Front half of an outdoor 230 V power unit. Datum: centre of the joint, z forward.
- Rear half: rim 238 × 196 mm, corners R52; hand slot 126 × 28 mm at y 68. A 1.8 mm sealing cord lies in a 3.4 mm deep groove round both, centred 2.35 mm from the edge.
- Case screws, 3.5 mm, from behind: (±107, −25), (±82, 66), (±62, −76).
- Converter, 680 g: ears against z −2, screws at (±78, −27) and (±78, 17).
- Key board: front at z 15, screws at (±43, −35) and (±43, 31).
- Keypad plate, 106 × 92 mm, centred at y −2, glued on. Keys 16 × 11 mm at (−23, 16) and (−23, 2), 16 × 16 mm at (22, −16). Lamps, 4 mm: x −6, 9, 23 at y 16 and 2; (−26, −12).
- Key mat, EPDM rubber, 76 × 58 mm, centred at y −2, glued all round to the inside of the face at z 24. It carries the keys, and seals the holes for keys and lamps.
- Rain, sun, knocks.

Mains voltage inside calls for a flame-retardant plastic, and knocks for a tough one: PC-ABS V0, injection moulded with 3 mm walls. Ordinary PC-ABS turns yellow and brittle in the sun, so the grade ordered must also be UV-stabilised, with the f1 outdoor rating of UL 746C. The face stands 27 mm above the joint and falls to the rim in a broad curve, with no sharp corner to chip.

A tongue 1.3 mm wide and 2 mm high follows the rim and the hand slot. It leaves 1.4 mm in the groove, which squeezes the 1.8 mm cord by 22 %. The six case screws enter blind bosses, so none opens the front.

Converter and key board hang on posts from the face, and the front can be wired before the case is closed. The long posts are cored up to the wall, to avoid sink marks outside.

A recess 1 mm deep locates the keypad plate. The hand slot widens by 8° towards the face and its edge is blended by 3 mm for the fingers.

CAD program (build123d, mm):

```python
"""Supply front."""

from functools import cache
from math import cos, radians, sin, tan
from build123d import *

WALL = 3
DRAFT = 0.6
PILOT = {2.9: 2.3, 3.5: 2.8, 4.2: 3.3}  # core holes for thread-forming screws
BOARD_T = 1.6
SUPPLY, SUPPLY_BOW, SUPPLY_R, SUPPLY_CROWN, SUPPLY_SHOULDER = (238, 196), 5, 52, 27, 46
SLOT, SLOT_Y, SLOT_BLEND = (126, 108, 28), 68, 3
KEYPAD = (106, 92)
KEYPAD_BOW = 2.5
KEYPAD_Y = -2
KEYS = ((-23, 18, 16, 11), (-23, 4, 16, 11), (22, -14, 16, 16))
LAMPS = [(x, y) for y in (18, 4) for x in (-6, 9, 23)] + [(-26, -10)]
CASE_SCREWS = [(s * x, y) for x, y in ((107, -25), (82, 66), (62, -76)) for s in (-1, 1)]
CONVERTER_AT = (0, -5, -2)
CONVERTER_EARS = (78, 22)
KEY_BOARD_Z = 13.4
KEY_BOARD_HOLES = (43, 33)
FOOT = (Align.CENTER, Align.CENTER, Align.MIN)
HERE = ((0, 0),)
CUT = Mode.SUBTRACT


def lean(height, draft=DRAFT):
    return abs(height) * tan(radians(draft))


def both(x, y=0):
    return [(-x, y), (x, y)]


def corners(x, y):
    return both(x, -y) + both(x, y)


def peg(d, z0, z1, at=HERE, draft=DRAFT, on=Plane.XY, mode=Mode.ADD):
    """Round bosses or holes, d across at z0, that narrow towards z1."""
    radii = (d / 2, d / 2 - lean(z1 - z0, draft))[:: 1 if z1 > z0 else -1]
    with Locations(*[on.location * Pos(x, y, min(z0, z1)) for x, y in at]):
        if draft:
            Cone(*radii, abs(z1 - z0), align=FOOT, mode=mode)
        else:
            Cylinder(d / 2, abs(z1 - z0), align=FOOT, mode=mode)


def taper(outline, z0, z1, at=HERE, inset=0, draft=DRAFT, on=Plane.XY, mode=Mode.ADD):
    """A drafted extrusion of an outline, which has its size at z0 and narrows towards z1."""
    prism = loft([Pos(0, 0, z) * outline(inset + lean(z - z0, draft)) for z in (z0, z1)], ruled=True, mode=Mode.PRIVATE)
    with Locations(*[on.location * Pos(x, y) for x, y in at]):
        add(prism, mode=mode)


def oblong(width, length, radius=0):
    def outline(inset):
        with BuildSketch() as plan:
            Rectangle(width - 2 * inset, length - 2 * inset)
            if radius:
                fillet(plan.vertices(), max(radius - inset, 0.3))
        return plan.sketch

    return outline


def bowed(half_x, half_y, bow, radius):
    with BuildSketch() as plan:
        with BuildLine():
            for s in (-1, 1):
                ThreePointArc((-half_x, s * (half_y - bow)), (0, s * half_y), (half_x, s * (half_y - bow)))
                Line((s * half_x, bow - half_y), (s * half_x, half_y - bow))
        make_face()
        fillet(plan.vertices(), radius)
    return plan.sketch


def supply_outline(inset):
    x, y, bow = SUPPLY[0] / 2, SUPPLY[1] / 2, SUPPLY_BOW
    ends = [(x - bow / 2, bow / 2 - y), (x - 2 * bow, y - 2 * bow), (2 * bow - x, y - 2 * bow), (bow / 2 - x, bow / 2 - y)]
    with BuildSketch() as plan:
        with BuildLine():
            for a, mid, b in zip(ends, [(x, -20), (0, y), (-x, -20), (0, -y)], ends[1:] + ends[:1]):
                ThreePointArc(a, mid, b)
        make_face()
        fillet(plan.vertices(), SUPPLY_R)
        if inset:
            offset(amount=-inset)
    return Sketch() + Face(Wire([Edge.make_three_point_arc(arc @ 0, arc @ 0.5, arc @ 1) for arc in plan.wire().order_edges()]))


@cache
def pillow(way, inset):
    """The case's rounded body, in front of the parting (way 1) or behind it (way -1)."""
    a, b = SUPPLY_SHOULDER - inset, SUPPLY_CROWN - inset
    turns = [radians(t) for t in range(0, 85, 12)]
    with BuildPart() as body:
        loft([Pos(0, 0, way * b * sin(t) / sin(turns[-1])) * supply_outline(inset + a * (1 - cos(t)) + sin(t)) for t in turns])
    return body.part


def slot_outline(inset):
    top, low, high = SLOT
    with BuildSketch() as plan:
        with BuildLine():
            edge = Polyline((-top / 2, high / 2 - 3), (-low / 2, -high / 2), (low / 2, -high / 2), (top / 2, high / 2 - 3))
            ThreePointArc(edge @ 1, (0, high / 2), edge @ 0)
        make_face()
        fillet(plan.vertices(), 7)
        if inset:
            offset(amount=-inset)
    return plan.sketch


SUPPLY_FLARE = -8  # draft of the handle slot, which widens to both faces
JOINTS = [(supply_outline, HERE, 1), (slot_outline, [(0, SLOT_Y)], -1)]  # the two halves meet round the rim and round the slot


def case_half(way):
    """One half of the case, still solid, with the handle slot and its blended rim."""
    with BuildPart() as half:
        add(pillow(way, 0))
        taper(slot_outline, 0, way * (SUPPLY_CROWN + 1), [(0, SLOT_Y)], draft=SUPPLY_FLARE, mode=CUT)
        walls = [face for face in half.faces() if face.bounding_box().min.Y > 0 and face.bounding_box().size.X < SLOT[0] + 5]
        fillet([edge for face in walls for edge in face.edges() if min(abs(end.Z) for end in edge.vertices()) > 1], SLOT_BLEND)
    return half.part


def band(outline, at, way, insets, z0, z1):
    """A strip along one of the case's joints, between two insets from its outside."""
    with BuildPart() as strip:
        outer, inner = sorted(way * i for i in insets)
        taper(outline, z0, z1, at, outer, 1)
        taper(outline, z0, z1, at, inner, -1, mode=CUT)
    return strip.part


def key_outline(width, height):
    return oblong(width, height, min(width, height) / 2 - 0.2)


def keypad_outline(inset):
    return bowed(KEYPAD[0] / 2 - inset, KEYPAD[1] / 2 - inset, KEYPAD_BOW, 8 - inset)


def on_keypad(points):
    return [(x, y + KEYPAD_Y) for x, y, *_ in points]


EAR_SCREWS = [(x, y + CONVERTER_AT[1]) for x, y in corners(*CONVERTER_EARS)]
KEY_BOARD_SCREWS = on_keypad(corners(*KEY_BOARD_HOLES))
MAT_Z = SUPPLY_CROWN - WALL

with BuildPart() as room:
    add(pillow(1, WALL))
    taper(slot_outline, 0, SUPPLY_CROWN, [(0, SLOT_Y)], -WALL, SUPPLY_FLARE, mode=CUT)
    peg(7, 0, SUPPLY_CROWN, CASE_SCREWS, -DRAFT, mode=CUT)
    peg(6, KEY_BOARD_Z + BOARD_T, SUPPLY_CROWN, KEY_BOARD_SCREWS, -DRAFT, mode=CUT)
with BuildPart() as pilots:  # cored right up to the wall
    peg(PILOT[3.5] + 0.1, 0, SUPPLY_CROWN, CASE_SCREWS + EAR_SCREWS)
    add(pillow(1, WALL - 0.2), mode=Mode.INTERSECT)
with BuildPart() as front:
    add(case_half(1))
    add(room.part, mode=CUT)
    taper(keypad_outline, SUPPLY_CROWN - 1, SUPPLY_CROWN + 1, [(0, KEYPAD_Y)], -0.2, -3, mode=CUT)
    for joint in JOINTS:  # tongues
        add(band(*joint, (1.6, 2.9), 0, -2))
    peg(7, CONVERTER_AT[2], MAT_Z + 0.5, EAR_SCREWS, -DRAFT)
    add(pilots.part, mode=CUT)
    peg(PILOT[3.5] + 0.4, CONVERTER_AT[2], 1, EAR_SCREWS, 2, mode=CUT)
    peg(PILOT[2.9] + 0.1, KEY_BOARD_Z + BOARD_T, MAT_Z, KEY_BOARD_SCREWS, mode=CUT)
    for key in KEYS:
        taper(key_outline(*key[2:]), SUPPLY_CROWN, MAT_Z - 1, on_keypad([key]), -0.5, -1, mode=CUT)
    peg(4.4, SUPPLY_CROWN, MAT_Z - 1, on_keypad(LAMPS), -1, mode=CUT)

result = front.part
```
